- A pair of these keeps a brace's knee plate from tilting in its clevis.
- The steel plate is 5 mm thick and sits in a slot 8.1 mm wide. One piece goes on each side.
- On each side of the plate, a bush's flange stands out round the pivot: 13 mm in diameter and 1.3 mm high. The metal flanges must not rub on the clevis.
- The clevis's cheeks are of anodised aluminium and round about the pivot, 26 mm in diameter.
- Load: a sideways moment of 17 N m, shared by the pair.
- Motion: 0 to 100°, a few times a day. No lubrication after assembly.
- The piece should stay on the plate while the knee is put together.
- 120 a year.

Acetal slides dry on anodised aluminium and is easy to turn. Turning also holds the thickness, which matters more here than any other size.

At 1.5 mm, two washers and the plate make 8.0 mm, which leaves 0.1 mm of play in the slot. The washer stands 0.2 mm above the bush's flange, so the flange never touches the clevis.

The outside is 25 mm, nearly the full cheek, because a wide ring lowers the pressure from tilting. Once bedded in, each washer bears on one half, so the pair acts like one full ring: inside the chamfer, 17,000 / 1,240 mm³ gives a peak of 14 MPa, low for acetal.

New washers are pressed harder. 14 MPa squeezes acetal (2,800 MPa) by only 14 / 2,800 × 1.5 = 0.0075 mm, but the play is 0.05 mm a side, so the tilted plate bears on the washers' outer edges first. Between stiff cheeks, 17 N m is carried from 8.2 mm off the pivot outward, and the edge is squeezed by 0.023 mm: 0.023 / 1.5 × 2,800 gives about 43 MPa. That is under acetal's yield of some 65 MPa, but the edges will creep and wear as they bed in, and the knee will gain a little sideways play.

The bore is 12.92 mm, a light press on the 13 mm flange, so the washer stays in place during assembly. The outer edge has a 0.5 mm chamfer.

The model, in CadQuery:

```python
"""Thrust washer. Pressed on a bush's flange; the pair takes the knee's sideways moment."""

import cadquery as cq

PRESS = 0.04
KNEE_BUSH_FLANGE = 13
KNEE_WASHER_D, KNEE_WASHER_T = 25, 1.5

hole = KNEE_BUSH_FLANGE - 2 * PRESS
washer = (
    cq.Workplane("XY")
    .circle(KNEE_WASHER_D / 2)
    .extrude(KNEE_WASHER_T)
    .faces(">Z")
    .edges()
    .chamfer(0.5)
    .faces("<Z")
    .workplane()
    .hole(hole)
)

result = washer
```
